Cover the top of a rover's camera housing without getting in the camera's way. Datum: the housing's flat top, at the middle of its rear edge; x forward, z up.

The top is 74 mm wide and runs forward to x 51.8. M3 threads for 6 mm pan-head screws sit at x 3.8, y ±17.8; the heads are 5.6 mm across and 2.4 high, and 4 mm of thread should engage. A lid ends 0.2 mm behind the rear edge.

The camera tilts about an axis at x 38.3, 14.5 mm below the datum. Its holder is 22 mm wide. Looking down, the holder's rear edge rises 1.3 mm above the datum at x 27. Looking up, the lens rises 13 mm above it, further forward. Keep at least 2 mm clear at the sides.

People handle the rover here, so no sharp edges. Indoors, 50 a year.

The camera passes through the top plane, so the cap needs a notch open to the front. It starts at x 18.8 and widens to 32.6 mm. At x 27, where the holder's rear edge comes through, it is 29 mm wide, which leaves more than 3 mm each side of the holder.

The cap is PETG, 49.8 x 74 mm and 4.6 high. Its facets slope gently, about 7° toward the front, so it is printed facets up in 0.1 mm layers to keep the steps small. At the sides the rim is 0.5 mm thick at its edge instead of running out sharp. Left square, the top edges at the back, at the front and round the notch and pockets, and the upright corners at the back and the front, would miss the need for no sharp edges. So they have a 0.3 mm chamfer, and the front's top edge one of 0.5 mm. The side walls of the pockets and of the bevel behind the notch stay square only where they run out, at most 0.4 mm high. The pocket floors also end square at the back, level with the lid and 0.2 mm from it.

Under each screw head the cap is 2 mm thick, so a 6 mm screw leaves 4 mm for the thread. The heads lie in pockets 7 mm wide and end 0.2 mm below the crown.

Ahead of the screws the underside is hollowed, which leaves a 2 mm skin, thinning to 1.1 mm where the bevel meets the notch's rear edge, and saves weight, though the hollow needs supports.

The part in FreeCAD (millimetres):

```python
"""Cowl cap. The brief's datum lies at x 26.2 here."""

import FreeCAD as App
import Part
from FreeCAD import Vector

M3_CLEAR = 3.4
WALL = 2
UPPER_FRONT_X = 26
LID_T = 2
SEAM_GAP = 0.2
COWL_TOP_Y = 37
CAP_FRONT_X, CAP_EDGE_H, CAP_H, CROWN_X, CROWN_Y = 76, 1.5, 4.6, 51, 23.5
CAP_HOLLOW = (27, 60)
CAP_LAND = 0.5  # a blunt rim instead of a knife edge
EDGE_BREAK = 0.3  # chamfer of the edges that hands meet
CAP_NOTCH = ((45, 9.6), (56, 16.3))
CAP_SCREW_X, CAP_SCREW_Y, CAP_POCKET_X, CAP_POCKET_W = 30, 17.8, 35.7, 7
SIDES = (1, -1)


def both_sides(points):
    """A whole outline from its half at y >= 0."""
    return [*points, *[(x, -y) for x, y in reversed(points) if y]]


def both_flanks(points):
    """A whole section from its half at y >= 0, given as (y, z)."""
    return [*points, *[(-y, z) for y, z in reversed(points) if y]]


def outline(points):
    corners = [Vector(*p) for p in points]
    return Part.makePolygon([*corners, corners[0]])


def prism(points, way):
    """Extrudes an outline along a vector."""
    return Part.Face(outline(points)).extrude(Vector(*way))


back, (notch_x, notch_y), mouth = UPPER_FRONT_X + SEAM_GAP, CAP_NOTCH[0], CAP_NOTCH[1]
brow_x, brow_z, pocket_y = CAP_FRONT_X - 0.5, CAP_EDGE_H + 0.1, CAP_POCKET_W / 2  # the front's top edge has a 0.5 mm chamfer

section = both_flanks([(COWL_TOP_Y, 0), (COWL_TOP_Y, CAP_LAND), (COWL_TOP_Y - 1.2, CAP_EDGE_H), (CROWN_Y, CAP_H)])
cap = prism([(back, y, z) for y, z in section], (CAP_FRONT_X - back, 0, 0))
ends = [e for e in cap.Edges if e.BoundBox.XLength < 1 and e.CenterOfMass.z > 0.1]
cap = cap.makeChamfer(EDGE_BREAK, ends)  # both ends, but not underneath

front = [(CROWN_X, CAP_H), (brow_x, brow_z), (CAP_FRONT_X, brow_z - 0.5), (CAP_FRONT_X, CAP_H)]
cap = cap.cut(prism([(x, -120, z) for x, z in front], (0, 240, 0)))

# hollow below, ahead of its screws
room = Part.makeBox(*CAP_HOLLOW, CAP_H, Vector(CAP_POCKET_X + WALL, -CAP_HOLLOW[1] / 2, 0))
cap = cap.cut(cap.translated(Vector(0, 0, -WALL)).common(room))

notch = both_sides([*CAP_NOTCH, (CAP_FRONT_X - EDGE_BREAK, mouth[1]), (CAP_FRONT_X, mouth[1] + EDGE_BREAK)])
cap = cap.cut(prism([(x, y, -120) for x, y in notch], (0, 0, 240)))

# bevel behind the notch
bevel = [(notch_x - 4.5, CAP_H), (notch_x - EDGE_BREAK, CAP_H - 0.9 + EDGE_BREAK), (notch_x, CAP_H - 0.9), (notch_x, CAP_H)]
cap = cap.cut(prism([(x, -notch_y, z) for x, z in bevel], (0, 2 * notch_y, 0)))

rim = [(notch_x - 2, notch_y), *CAP_NOTCH, (CAP_FRONT_X + 1, mouth[1])]
foot = Vector(CROWN_X, 0, CAP_H - EDGE_BREAK)
for way in (Vector(1, 0, 0), Vector(brow_x - CROWN_X, 0, brow_z - CAP_H)):  # chamfer beside the notch, along the crown and down the front facet
    along = way / way.Length
    up = Vector(-along.z, 0, along.x)
    wires = []
    for h in (0, 1):
        points = both_sides([((x - CROWN_X) / along.x - 0.28 * h, y + h) for x, y in rim])
        wires.append(outline([foot + along * x + Vector(0, y, 0) + up * h for x, y in points]))
    cap = cap.cut(Part.makeLoft(wires, True, True))

for side in SIDES:
    y = side * CAP_SCREW_Y
    pocket = [(back, LID_T), (CAP_POCKET_X - CAP_H + LID_T, LID_T), (CAP_POCKET_X, CAP_H), (back, CAP_H)]
    cap = cap.cut(prism([(x, y - pocket_y, z) for x, z in pocket], (0, CAP_POCKET_W, 0)))
    # chamfer of the pockets' open ends
    mouth_break = [(EDGE_BREAK, -pocket_y), (EDGE_BREAK, pocket_y), (0, pocket_y + EDGE_BREAK), (0, -pocket_y - EDGE_BREAK)]
    cap = cap.cut(prism([(back + dx, y + dy, LID_T) for dx, dy in mouth_break], (0, 0, CAP_H)))
    # and of their top edges
    top_break = [(-pocket_y, 0), (pocket_y, 0), (pocket_y + 1, 1), (-pocket_y - 1, 1)]
    cap = cap.cut(prism([(back, y + dy, CAP_H - EDGE_BREAK + dz) for dy, dz in top_break], (CAP_POCKET_X - 0.4 - back, 0, 0)))
    cap = cap.cut(Part.makeCylinder(M3_CLEAR / 2, CAP_H, Vector(CAP_SCREW_X, y, 0)))

result = cap.removeSplitter()
Part.show(result)
```
